The knee of a walking robot turns on a 20 mm shaft in two ball bearings, 20 x 42 x 16 mm. Their outer rings are pressed into the thigh, each to 0.1 mm short of its own circlip, so that the facing sides of the bearings are 28 mm apart. A screw then draws everything on the shaft together, with a clamp force of about 1.5 kN.

Design the piece on the shaft between the two inner rings. It passes the clamp force from one to the other and turns with them. The inner rings' faces reach out to a diameter of 27 mm; beyond that are shields that must not be touched. The shaft is pushed in last, from the outer side of the leg, when this piece can no longer be seen. Dry indoor use. Quantity: 100 a year.

The length decides everything here. If the piece were shorter than the 28 mm between the bearings, the screw would pull the inner rings together and load the balls for good. So it is a plain tube, faced square to 28 mm, and it sets that distance itself: it goes in before the second bearing, which is pressed by both rings at once and only until its inner ring meets the tube. Meanwhile the first bearing rests with both rings on a flat stop, because its circlip lies on the other side and would not hold it against the push. Driven home on both circlips, the bearings would be 27.8 mm apart, and the tube would load the balls the other way.

It is turned from 7075. The outside is 25 mm, which stays 1 mm a side within the inner rings' faces and off the shields. The bore is 20.2 mm: the tube locates nothing radially and must not bind on the shaft. That leaves a 2.4 mm wall with a section of 170 mm², so 1.5 kN gives 9 MPa. The light alloy is ample.

One end of the bore has a 0.5 mm chamfer. It faces the outer side of the leg and helps the shaft's end in. The loose tube can drop further than that, and the second bearing would then meet it with a shield. So it is first lined up with the first bearing by a rod from the inner side, just under 20 mm thick. The second bearing goes in over the rod, which stays until the shaft pushes it out.

The part in CadQuery (millimetres):

```python
"""Knee sleeve."""

import cadquery as cq

LEAD = 0.5
KNEE_BEARING = (20, 42, 16)
KNEE_FACES = (-33, 27)
KNEE_BACKS = (KNEE_FACES[0] + KNEE_BEARING[2], KNEE_FACES[1] - KNEE_BEARING[2])

r, length = KNEE_BEARING[0] / 2, KNEE_BACKS[1] - KNEE_BACKS[0]
tube = (
    cq.Workplane("XY")
    .circle(r + 2.5)
    .circle(r + 0.1)
    .extrude(length)
    .faces(">Z")
    .edges(cq.selectors.RadiusNthSelector(0))
    .chamfer(LEAD)
)

result = tube
```
